A 19 kg robot arm stands on a bench whose bolts lie much wider apart than those of the arm's foot. This plate joins the two. Positions are from its centre, heights from its top face.

- Bench: four M10 threads, 20 mm deep, at (±165, ±165). The plate must stay within 450 × 450 mm.
- Arm's foot: four M8 bolts on Ø140, at 45° to the sides, reaching 14 mm below the top face. Two Ø6 × 12 dowels at (0, ±53), half in each part.
- A Ø15 supply plug lies along −x from x = −66 to −103, its axis 8.2 mm up. Fingers must get round its nut.
- Load: 220 N m in any direction.
- Mass: 10 kg at most.
- 400 a year.

The mass limit settles the material. A plate wide enough for the bench's bolts, 390 mm square and 20 mm thick, weighs 8.2 kg in aluminium and 24 kg in steel. It is milled from ground 6061-T6 tooling plate, whose faces are flat as bought.

The M8 threads go right through, and the bolts use 14 mm of them, 1.75 diameters, which suits aluminium. The M10 holes have counterbores only 3 mm deep, to give the heads a clean seat. The dowel holes are reamed 6 mm deep.

The plug's underside would clear the plate by only 0.7 mm. A pocket of 44 × 32 mm, 3 mm deep, makes that 3.7 mm. That is still too little for a fingertip under the nut, but thumb and finger, reaching down on either side, now have 11.2 mm below its axis and grip it at its widest line. It runs from x = −62 to −106, past both ends of the plug. The outer top edges are broken by 0.5 mm and the corners by 4 mm. The pocket's rim is broken by 0.5 mm too: fingers reach in there, and a sharp milled edge could cut them.

CAD program (FreeCAD, mm):

```python
"""Mounting plate. Its underside lies at z = 0; its top face, from which the brief measures heights, at z = 20."""

import math
import FreeCAD as App
import Part
from FreeCAD import Vector

PLATE, PLATE_T = 390, 20


def polar(radius, angle):
    return radius * math.cos(math.radians(angle)), radius * math.sin(math.radians(angle))


BASE_D = 124
BASE_BOLTS = (4, 8, 140, 45)  # count, thread, circle, start angle
BASE_DOWEL = (6, 12, 53, 90)  # diameter, length, radius, angle
PLUG_POCKET, POCKET_CORNER = (44, 32, 3), 10  # in the plate, for fingertips on either side of the plug's nut
PLATE_BOLTS, PLATE_BOLT_SUNK, PLATE_CORNER, PLATE_EDGE = (4, 10, 466, 45), 3, 4, 0.5
PLATE_BOLT_CLEAR, PLATE_BOLT_COUNTERBORE = 11, 17


def behind(count, circle, start, z):
    """A bolt circle on a face that looks toward +z."""
    return [Vector(*polar(circle / 2, start + k * 360 / count), z) for k in range(count)]


def drill(places, d, depth, through=False):
    """Cutters for holes that go down from their places."""
    floor = depth + 0.8 * through
    return [Part.makeCylinder(d / 2, floor + 0.3, p - Vector(0, 0, floor)) for p in places]


def upright(shape):
    return [e for e in shape.Edges if e.BoundBox.ZLength > 1]


plate = Part.makeBox(PLATE, PLATE, PLATE_T, Vector(-PLATE / 2, -PLATE / 2, 0))
plate = plate.makeChamfer(PLATE_CORNER, upright(plate))

length, width, depth = PLUG_POCKET
pocket = Part.makeBox(length, width, depth + 1, Vector(-BASE_D / 2 - length, -width / 2, PLATE_T - depth))
pocket = pocket.makeFillet(POCKET_CORNER, upright(pocket))
plate = plate.cut(pocket)

# the outer top edges and the pocket's rim
top_edges = [e for e in plate.Edges if abs(e.CenterOfMass.z - PLATE_T) < 1e-4]
plate = plate.makeChamfer(PLATE_EDGE, top_edges)

count, m, circle, start = PLATE_BOLTS
corners = behind(count, circle, start, PLATE_T)
holes = drill(corners, PLATE_BOLT_CLEAR, PLATE_T, through=True)
holes += drill(corners, PLATE_BOLT_COUNTERBORE, PLATE_BOLT_SUNK)

count, m, circle, start = BASE_BOLTS
holes += drill(behind(count, circle, start, PLATE_T), m, PLATE_T, through=True)

d, length, radius, angle = BASE_DOWEL
holes += drill(behind(2, 2 * radius, angle, PLATE_T), d, length / 2)

for hole in holes:
    plate = plate.cut(hole)

result = plate
Part.show(result)
```
